- Removable front and side cover over a truck's battery and electrics. One person takes it off for service. Datum: x = 0 at the fork heel; y from the centre line; z from the floor.
- Below, a fixed skirt has inner faces at y = ±390 and x = 407, with corners cut at 45°. Its top falls on the sides from z = 277 at x = 272 to 252 at the corners, slopes on across these, and is at 221 in front. Four ledges inside it, 40 mm long, carry the cover: at x = 295 on both sides, z = 242, and at y = ±240 in front, z = 211.
- Behind, side walls end at x = 243, or x = 272 below z = 400; their inner faces are at y = ±390.
- Above, a housing starts at z = 1,147.
- Inside, a fixed band has outer faces at y = ±385 and x = 402, from z = 1,075 to 1,175. Low in front, a fixed steel box reaches x = 403, up to z = 340.
- M6 screws at z = 1,111: at x = 279 on both sides, and at the front's middle. Their seats are at y = ±387 and x = 404.
- Two snap-in pulls, 32 × 88 mm.
- Visible, white. 100 a year.

One person has to lift it, so it is 2 mm sheet: about 1.03 × 0.90 m × 2 mm × 7.85 = 14.5 kg. At 100 a year, a laser-cut blank with four folds needs no tool. DC01 folds cleanly and takes white paint well.

The outer faces are at y = ±389 and x = 406, 1 mm inside skirt and walls. The lower edge drops 10 mm behind the skirt, and up to 35 mm on the sides, and stands on the ledges, so the screws carry no weight. The rear edges also reach 10 mm behind the walls.

The top ends at z = 1,131, which leaves 16 mm to the housing. The cover can therefore rise the 10 mm that free it, and come away forwards.

The three screw holes are 8 mm for M6, to suit a welded frame. The pulls sit at x = 280, z = 859. The front also has two notches in its top edge and one in its lower edge. The band closes the upper ones and the gap under the housing from inside, and the box closes the lower one.

Laser-cut edges are square, and would cut the hands that lift 14.5 kg by them. The lower, rear and top edges, with their notches, are therefore ground 0.4 mm at 45° on both faces before painting, which leaves 1.2 mm of the 2 mm flat. The program notes this and leaves it undrawn. The openings for pulls and screws stay square: the pulls cover theirs and snap behind them, and the screw holes, open while the cover is lifted, are too small for a finger at 8 mm.

CAD program (build123d, mm):

```python
"""Cover. Its lower edge drops in behind the skirt and stands on four ledges; three M6 screws hold its upper edge."""

import math
from build123d import *

UP = (0, 0, 1)
AHEAD = (1, 0, 0)
LEFT = (0, 1, 0)
RIGHT = (0, -1, 0)
SKIN = 2  # sheet thickness
EDGE_BREAK = 0.4  # ground at 45 degrees on both faces of the lower, rear and top edges, before painting; left undrawn
BODY_HALF = 395
SKIRT_SIDE_Z, SKIRT_FRONT_Z = 252, 221
SIDE_EDGE = 243
VENT_EDGE = 272
VENT_TOP = 400
COVER_HALF, COVER_FRONT, COVER_CORNER, COVER_TOP, COVER_TUCK = 389, 406, 78, 1131, 10
COVER_PLAN = [(SIDE_EDGE - COVER_TUCK, -COVER_HALF), (COVER_FRONT - COVER_CORNER, -COVER_HALF), (COVER_FRONT, COVER_CORNER - COVER_HALF)]
COVER_PLAN += [(x, -y) for x, y in reversed(COVER_PLAN)]
COVER_SCREW_X, COVER_SCREW_Z = 279, 1111
TOP_NOTCH = [(97, COVER_TOP), (125, 1086), (236, 1100), (257, COVER_TOP)]
LOW_NOTCH_HALF, LOW_NOTCH_Z = 92, 267
PULL_X, PULL_Z, PULL_W, PULL_H = 280, 859, 32, 88


def at(x, y, z, toward=UP, x_dir=None):
    """A place whose z axis points toward."""
    return Location(Plane((x, y, z), x_dir=x_dir, z_dir=toward))


def outline(*corners):
    """A polygon of (x, y) corners; (x, y, r) is a rounded one."""
    with BuildSketch() as sketch:
        Polygon(*[c[:2] for c in corners], align=None)
        for x, y, radius in (c for c in corners if len(c) == 3):
            fillet(sketch.vertices().sort_by_distance((x, y, 0))[0], radius)
    return sketch.sketch


def inset(points, distance):
    """The line of points, moved to its left."""
    normals = [Vector(a[1] - b[1], b[0] - a[0]).normalized() for a, b in zip(points, points[1:])]
    pairs = zip([normals[0], *normals], [*normals, normals[-1]])
    return [tuple(Vector(p) + (m + n) * (distance / (1 + m.dot(n))))[:2] for p, (m, n) in zip(points, pairs)]


def folded(points, thickness, radius):
    """Section of a folded sheet: its outer face runs through points and turns left; radius is inside."""
    radii = radius if isinstance(radius, (list, tuple)) else [radius] * (len(points) - 2)
    inner = inset(points, thickness)
    with BuildSketch() as sketch:
        with BuildLine():
            FilletPolyline(points, radius=[r + thickness for r in radii])
            FilletPolyline(inner, radius=radii)
            Line(points[0], inner[0])
            Line(points[-1], inner[-1])
        make_face()
    return sketch.sketch


def wall(a, b):
    """The upright plane from a to b in plan: x along it, y up, z outward."""
    way = Vector(b[0] - a[0], b[1] - a[1]).normalized()
    return Plane((*a, 0), x_dir=way, z_dir=way.cross(Vector(UP)))


COVER_SCREWS = [at(COVER_SCREW_X, -COVER_HALF, COVER_SCREW_Z, RIGHT),
                at(COVER_FRONT, 0, COVER_SCREW_Z, AHEAD), at(COVER_SCREW_X, COVER_HALF, COVER_SCREW_Z, LEFT)]

side_z, front_z, bend = SKIRT_SIDE_Z - COVER_TUCK, SKIRT_FRONT_Z - COVER_TUCK, 4
corner = math.dist(COVER_PLAN[1], COVER_PLAN[2])
with BuildPart() as cover:
    extrude(Plane.XY.offset(front_z) * folded([*COVER_PLAN[:3], (COVER_FRONT, 0)], SKIN, SKIN), COVER_TOP - front_z, dir=UP)
    slope = outline((bend, side_z), (-BODY_HALF, side_z), (-BODY_HALF, 0), (corner - bend, 0), (corner - bend, front_z))
    extrude(wall(*COVER_PLAN[1:3]) * slope, BODY_HALF, dir=(-1, 1, 0), mode=Mode.SUBTRACT)
    with BuildSketch(Plane.XZ.offset(COVER_HALF)):
        with Locations((0, 0)):
            RectangleRounded(2 * (VENT_EDGE - COVER_TUCK), 2 * (VENT_TOP - 5), 5)
        with Locations((PULL_X, PULL_Z)):
            RectangleRounded(PULL_W + 0.6, PULL_H + 0.6, 3)
    extrude(amount=-SKIN, mode=Mode.SUBTRACT)
    mirror(about=Plane.XZ)
    with BuildSketch(Plane.YZ.offset(COVER_FRONT)):
        add(outline(*TOP_NOTCH))
        mirror(about=Plane.YZ)
        run = LOW_NOTCH_HALF + LOW_NOTCH_Z - front_z
        add(outline((-run, front_z), (run, front_z), (LOW_NOTCH_HALF, LOW_NOTCH_Z), (-LOW_NOTCH_HALF, LOW_NOTCH_Z)))
    extrude(amount=-SKIN, mode=Mode.SUBTRACT)
    with Locations(COVER_SCREWS):
        Cylinder(8 / 2, 4 * SKIN, mode=Mode.SUBTRACT)

result = cover.part
```
